The carriage of a hand-operated vegetable slicer slides on two upright 11.9 mm rods, 140 apart, and presses a comb of fins through fixed blades; 3,000 a year, washed daily. From the point midway between the rods, at the level of the fins' two M6 tie screws (Y ±36), there are 18 fins, 2 thick and 98 long, at 4.75 pitch with tops at Z 9; a 10 mm sleeve on each tie screw, which slides in the right cheek so that the nut clamps the fins through it; a lever with a 16 mm hub on a 6 mm pin at Z 33; rubber stops round the rods at Z −14; and the 6 mm lock pin, which holds the carriage up for loading and cleaning, to be hung at X −24, Y 57. Acetal bushes of 14 mm outside diameter run on the rods, a plain one 20 long from below and a flanged one 15 long from above, and the lever presses down with 900 N, can fall from the top, and leans on the rear edge when raised.

The 900 N should go from the lever's pin to the fins without loading the tie screws. The fins therefore bear on the underside of a 6 mm deck, in a channel milled 88 mm wide, and the screws pass through loose holes of 6.6 and 10.5 mm in the side cheeks.

A fork on the deck takes the lever. Its cheeks are 5.7 mm thick at the pin, so the bearing pressure is 900 / (2 x 5.7 x 6) = 13 MPa. A rib on the deck runs from rod to rod.

Both bushes sit in one boss, 38 mm long, and the more length they have, the less the fins can tilt. The seats are reamed to 13.95 for a 0.05 mm press fit, in the same set-up, as their spacing must match the rods.

I cast it in A356 from a gravity die, with the channel open downward so that it draws, and treat it to T6 for the falling lever. An ear at the rear holds the lock pin.

The model, in FreeCAD:

```python
"""Carriage."""

import math

import FreeCAD as App
import Part
from FreeCAD import Vector

DRAFT = 1.5  # all castings
SLOPE = math.tan(math.radians(DRAFT))
EDGE_R = 1.5
ROD_X = 70
SEAT_CHAMFER = 0.3
BUSH_SEAT = 13.95  # H7, tight enough to hold the acetal in a cold room; the bore closes by as much, which takes half of the rod's play
PITCH, FINS = 4.75, 18
FIN_T = 2
FIN_TOP = 9
TIE_Y = 36
SPACER_T = PITCH - FIN_T
STACK_X = (FINS - 1) * PITCH / 2 + FIN_T / 2 + SPACER_T
BOSS_D, BOSS_DOWN, BOSS_UP = 25, 14, 24
DECK_X, DECK_Y, DECK_TOP, DECK_R, CHEEK_DOWN = 51.5, 50, 15, 3, 10
BEAM_W, RIB_W, RIB_TOP, BLEND_W, BLEND_R = 22, 18, 18, 12, 8
PAD_D, PAD_X, CHANNEL_R = 18, 53, 1
CHEEK_HOLES = (6.6, 10.5)  # left and right: they let the fins bear on the deck
FORK_GAP, FORK_W, FORK_L, FORK_TOP, FORK_PIN_Z = 17.8, 29.2, 25, 43, 33
TAG_X, TAG_Y, TAG_W, TAG_TOP = -17, -5, 9, 26  # buttress at the foot of the fork's left cheek
STOW_X, STOW_Y, STOW_R = -24, 57, 7  # the lock pin hangs in this ear while the slicer works
PIN_HOLE = 6.1
SIDES = (-1, 1)


def edges_at(shape, z):
    """The edges that lie level at height z."""
    return [e for e in shape.Edges if all(abs(v.Z - z) < 1e-5 for v in e.Vertexes)]


def edges_along_y(shape, z):
    return [e for e in edges_at(shape, z) if abs(e.tangentAt(e.FirstParameter).y) > 0.9]


def outline(corners, r, z, inset=0):
    """A wire round square corners, given counterclockwise, with each corner rounded and the whole drawn in by the inset."""
    arcs = []
    for i, corner in enumerate(corners):
        before = (corner - corners[i - 1]).normalize()
        after = (corners[(i + 1) % len(corners)] - corner).normalize()
        turn = before.x * after.y - before.y * after.x  # 1 at outer corners, -1 at inner ones
        radius = r - turn * inset
        centre = corner + (after - before) * r + Vector(0, 0, z)
        arcs.append((
            centre - after * radius,
            centre + (before - after) * (radius / math.sqrt(2)),
            centre + before * radius,
        ))
    edges = []
    for arc, following in zip(arcs, arcs[1:] + arcs[:1]):
        edges.append(Part.Arc(*arc).toShape())
        edges.append(Part.LineSegment(arc[2], following[0]).toShape())
    return Part.Wire(edges)


def drafted(corners, r, z, up, down=0, edge=EDGE_R):
    """A cast block: the outline drawn up and down from the parting at z, with draft, and with its far edges rounded."""
    block = None
    for height in (up, -down):
        if height:
            wires = [outline(corners, r, z), outline(corners, r, z + height, abs(height) * SLOPE)]
            half = Part.makeLoft(wires, True, True)
            half = half.makeFillet(edge, edges_at(half, z + height))
            block = block.fuse(half) if block else half
    return block


def box(length, width, x=0, y=0):
    return [Vector(x + i * length / 2, y + j * width / 2, 0) for i, j in ((1, -1), (1, 1), (-1, 1), (-1, -1))]


def round_boss(x):
    boss = None
    for height in (BOSS_UP, -BOSS_DOWN):
        half = Part.makeCone(
            BOSS_D / 2,
            BOSS_D / 2 - abs(height) * SLOPE,
            abs(height),
            Vector(x, 0, 0),
            Vector(0, 0, math.copysign(1, height)),
        )
        half = half.makeFillet(EDGE_R, edges_at(half, height))
        boss = boss.fuse(half) if boss else half
    return boss


def channel():
    """The room for the fins under the carriage's deck."""
    room = Part.makeBox(
        2 * STACK_X, 4 * DECK_Y, FIN_TOP + 2 * BOSS_DOWN, Vector(-STACK_X, -2 * DECK_Y, -2 * BOSS_DOWN)
    )
    return room.makeFillet(CHANNEL_R, edges_along_y(room, FIN_TOP))


def carriage_casting():
    cheek_in, cheek_out = FORK_GAP / 2 - (FORK_PIN_Z - DECK_TOP) * SLOPE, FORK_W / 2 + (FORK_PIN_Z - DECK_TOP) * SLOPE
    on_deck = DECK_TOP - 1
    deck = [(DECK_X, -DECK_Y), (DECK_X, -BEAM_W / 2), (ROD_X, -BEAM_W / 2),
            (ROD_X, BEAM_W / 2), (DECK_X, BEAM_W / 2), (DECK_X, DECK_Y)]
    deck += [(-x, y) for x, y in reversed(deck)]
    deck = [Vector(x, y, 0) for x, y in deck]

    pads = [Part.makeCylinder(PAD_D / 2, 2 * PAD_X, Vector(-PAD_X, s * TIE_Y, 0), Vector(1, 0, 0)) for s in SIDES]

    scoop_z = RIB_TOP - 0.5
    scoop_x = ROD_X - BOSS_D / 2 + 3
    scoop = Part.makeBox(2 * scoop_x, 2 * BLEND_W, 2 * BOSS_UP - scoop_z, Vector(-scoop_x, -BLEND_W, scoop_z))
    scoop = scoop.makeFillet(BLEND_R, edges_along_y(scoop, scoop_z))
    blend_h = BOSS_UP - DECK_TOP - 1
    foot, top = BLEND_W / 2, BLEND_W / 2 - blend_h * SLOPE
    profile = Part.makePolygon([
        Vector(-ROD_X, -foot, on_deck),
        Vector(-ROD_X, foot, on_deck),
        Vector(-ROD_X, top, on_deck + blend_h),
        Vector(-ROD_X, -top, on_deck + blend_h),
        Vector(-ROD_X, -foot, on_deck),
    ])
    blends = Part.Face(profile).extrude(Vector(2 * ROD_X, 0, 0)).cut(scoop)

    rib = drafted(box(2 * ROD_X, RIB_W), 3, on_deck, RIB_TOP - on_deck)
    ear_y0, ear_y1 = DECK_Y - STOW_R, STOW_Y + STOW_R
    ear = drafted(box(2 * STOW_R, ear_y1 - ear_y0, STOW_X, (ear_y0 + ear_y1) / 2), STOW_R - 1, 0, RIB_TOP, edge=1)

    casting = drafted(deck, DECK_R, 0, DECK_TOP, CHEEK_DOWN)
    for part in [rib, ear] + pads + [blends]:
        casting = casting.fuse(part)
    for s in SIDES:
        cheek = drafted(
            box(cheek_out - cheek_in, FORK_L, s * (cheek_in + cheek_out) / 2),
            2.5,
            on_deck,
            FORK_TOP - on_deck,
            edge=1,
        )
        casting = casting.fuse(round_boss(s * ROD_X)).fuse(cheek)
    tag = drafted(box(TAG_W, TAG_W, TAG_X, TAG_Y), 2.5, on_deck, TAG_TOP - on_deck, edge=1)
    return casting.fuse(tag).removeSplitter()


carriage = carriage_casting().cut(channel())
seat_r = BUSH_SEAT / 2 + SEAT_CHAMFER
for s in SIDES:
    seat = Vector(s * ROD_X, 0, -BOSS_DOWN)
    carriage = carriage.cut(Part.makeCylinder(BUSH_SEAT / 2, 2 * (BOSS_DOWN + BOSS_UP), seat))
    carriage = carriage.cut(Part.makeCone(seat_r, 0, seat_r / math.tan(math.radians(30)), seat))
carriage = carriage.cut(Part.makeCylinder(PIN_HOLE / 2, 2 * RIB_TOP, Vector(STOW_X, STOW_Y, 0)))
for s, d in zip(SIDES, CHEEK_HOLES):
    for t in SIDES:
        carriage = carriage.cut(Part.makeCylinder(d / 2, 2 * PAD_X, Vector(0, t * TIE_Y, 0), Vector(s, 0, 0)))
carriage = carriage.cut(
    Part.makeCylinder(PIN_HOLE / 2, 2 * FORK_W, Vector(-FORK_W, 0, FORK_PIN_Z), Vector(1, 0, 0))
)

result = carriage.removeSplitter()
Part.show(result)
```
